- A sleeve on the tail of a hollow motor shaft that runs at up to 3,000 rpm. It drives a brake disc, carries a magnetic encoder ring and steadies a cable tube that turns slowly inside it.
- Datum: the sleeve's inner end, against the shaft's shoulder.
- Shaft tail: 18.03 mm in diameter, 13 mm long.
- Brake: its body has a 26 mm bore and sits over the first 14 mm. The disc, 2 mm thick, must float along the axis but not turn; its hole is made to our drawing. Torque 1.2 N m.
- Encoder ring: bore 25 mm, flush with the far end at 18 mm, held by two small set screws.
- Cable tube's ball bearing: 15 × 21 × 4 mm, at the far end.
- Brake and ring must come off over the sleeve for repair.
- 3,000 a year.

The disc needs a drive that slides, and the brake has to lift off over the whole sleeve. Splines would do both but need cutting. Two milled flats, 24 across on a 25 mm sleeve, do it with two simple cuts.

They run the full 18 mm, so nothing stops the brake on its way off. The encoder ring's set screws also bear on them.

The sleeve is turned from 303 stainless. It cuts freely, and it is barely magnetic, which suits a neighbour of magnet rings and a brake coil.

The 18 mm bore is a press fit on the shaft's 18.03 tail. The far end opens to 20.99, 4 deep, for the tube's bearing. Both bores are turned in one chucking, so the cable tube runs true to the shaft.

Under the flats only 1.5 mm of metal covers that bearing. The set screws must therefore be tightened very lightly, to 0.1 N m, with locking compound.

CAD program (CadQuery, mm):

```python
"""Large encoder hub."""

import cadquery as cq

PRESS = 0.02
EDGE = 0.3
FLAT = 0.5
TUBE_BEARING_WIDTH = 4
RING_WEB = 3.5

shaft = 20
brake_bore, brake_length = 26, 14
tube_ball_od = 21

shaft_end, sleeve = shaft - 2, brake_bore - 1
length = brake_length + 0.5 + RING_WEB
seat = (tube_ball_od - PRESS / 2) / 2

result = (
    cq.Workplane("XY")
    .circle(sleeve / 2)
    .circle(shaft_end / 2)
    .extrude(length)
    .cut(
        cq.Workplane("XY", origin=(0, 0, length - TUBE_BEARING_WIDTH))
        .circle(seat)
        .extrude(TUBE_BEARING_WIDTH)
    )
    .faces("<Z or >Z")
    .edges()
    .chamfer(EDGE)
    .intersect(cq.Workplane("XY").box(2 * sleeve, sleeve - 2 * FLAT, 2 * sleeve))
)
```
